On each side of a small tracked robot, a pair of toothed discs pulls a plastic track, and this is the disc next to the motor. It engages round cross bars 3 mm in diameter at 8 mm pitch, 19 to a turn, in step with its partner, to which three M3 spacers tie it on a 21 mm circle. A 10 mm hub with a flat 4.2 mm from its axis passes through the centre and turns it with up to 0.6 N m. The track wraps only about 31 degrees of the disc, its tread lies 3.4 mm outside the bars' centres, and the track leaves 5 mm of width for the teeth; 4,000 are needed a year, for dry indoor floors.

Nineteen bars at 8 mm put their centres on a radius of 24.3 mm. The gaps have their floor at 22.77 mm, so a bar sits on it with 0.03 mm to spare.

With so little wrap, about two teeth work at once, and a bar must not climb out. The flanks therefore lean only 12 degrees. The teeth are 3 mm wide at the pitch circle, which leaves gaps of about 5 mm for the bars to enter. Their tips, at 26.2 mm, stay 1.5 mm below the tread.

Full torque is 25 N on one tooth. At its root that gives 25 x 1.53 / 4.4 = 9 MPa in 2 mm 5052-H32 sheet, so thickness is no problem. At 4,000 a year the laser cuts teeth and holes in one set-up, without a die.

The centre hole has a flat and 0.15 mm of play round the hub. Nineteen teeth do not divide by three, so only one of the three screw positions lines up the teeth of both discs. An index hole marks it.

The model, in CadQuery:

```python
"""Inner sprocket disc."""

import math
import cadquery as cq

SHEET = 2
PITCH = 8
KNUCKLE = 1.5
WINDOW_CORNER = 1
INDEX_R, INDEX_D = 16.5, 2.5
DISC_HOLE = 3.3
TEETH, TOOTH_TIP_R, TOOTH_ROUND, TOOTH_FILLET = 19, 26.2, 1, 1.2
TOOTH_W, TOOTH_FLANK = 3, 12
PITCH_R = PITCH / 2 / math.sin(math.pi / TEETH)
TOOTH_ROOT_R = PITCH_R - KNUCKLE - 0.03
SPROCKET_CIRCLE = 21
SPROCKET_WINDOW = (12.5, 19, 62)
HUB_D = 10
HUB_FLAT = 4.2
HUB_PLAY = 0.15
HUB_ANGLE = 90  # of the flat, from the index hole; the hub's set screws lie in line with the flat, and their key then passes between the heads of the spacers' screws


def polar(radius, angle):
    return radius * math.cos(math.radians(angle)), radius * math.sin(math.radians(angle))


def cut_disc_openings(disc, window, circle):
    """Three windows, three screw holes in the spokes and the index hole, which lies on +x."""
    inner, outer, angle = window
    one = (
        cq.Workplane("XY")
        .moveTo(*polar(inner, -angle / 2))
        .lineTo(*polar(outer, -angle / 2))
        .threePointArc((outer, 0), polar(outer, angle / 2))
        .lineTo(*polar(inner, angle / 2))
        .threePointArc((inner, 0), polar(inner, -angle / 2))
        .close()
        .extrude(SHEET)
        .edges("|Z")
        .fillet(WINDOW_CORNER)
    )
    return (
        disc.polarArray(0, 60, 360, 3)
        .eachpoint(one.val(), combine="cut")
        .polarArray(circle / 2, 0, 360, 3)
        .circle(DISC_HOLE / 2)
        .cutThruAll()
        .pushPoints([(INDEX_R, 0)])
        .circle(INDEX_D / 2)
        .cutThruAll()
    )


def sprocket():
    half = lambda radius: TOOTH_W / 2 + (PITCH_R - radius) * math.tan(math.radians(TOOTH_FLANK))
    edge_radius = lambda edge: math.hypot(edge.Center().x, edge.Center().y)
    foot, top = TOOTH_ROOT_R - 1, TOOTH_TIP_R + 1
    tooth = (
        cq.Workplane("XY")
        .polyline([(foot, -half(foot)), (top, -half(top)), (top, half(top)), (foot, half(foot))])
        .close()
        .extrude(SHEET)
    )
    body = (
        cq.Workplane("XY")
        .circle(TOOTH_ROOT_R)
        .extrude(SHEET)
        .polarArray(0, 0, 360, TEETH)
        .eachpoint(tooth.val(), combine=True)
        .intersect(cq.Workplane("XY").circle(TOOTH_TIP_R).extrude(SHEET), clean=True)
    )
    body = body.edges("|Z").filter(lambda e: edge_radius(e) > PITCH_R).fillet(TOOTH_ROUND)
    body = body.edges("|Z").filter(lambda e: edge_radius(e) < PITCH_R).fillet(TOOTH_FILLET)
    return cut_disc_openings(body, SPROCKET_WINDOW, SPROCKET_CIRCLE)


hub_r, hub_flat = HUB_D / 2 + HUB_PLAY, HUB_FLAT + HUB_PLAY
hub_chord = math.sqrt(hub_r**2 - hub_flat**2)  # half the width of the flat
hub = (
    cq.Workplane("XY")
    .moveTo(hub_flat, hub_chord)
    .threePointArc((-hub_r, 0), (hub_flat, -hub_chord))
    .close()
    .extrude(SHEET)
    .rotate((0, 0, 0), (0, 0, 1), HUB_ANGLE)
)

result = sprocket().cut(hub)
```
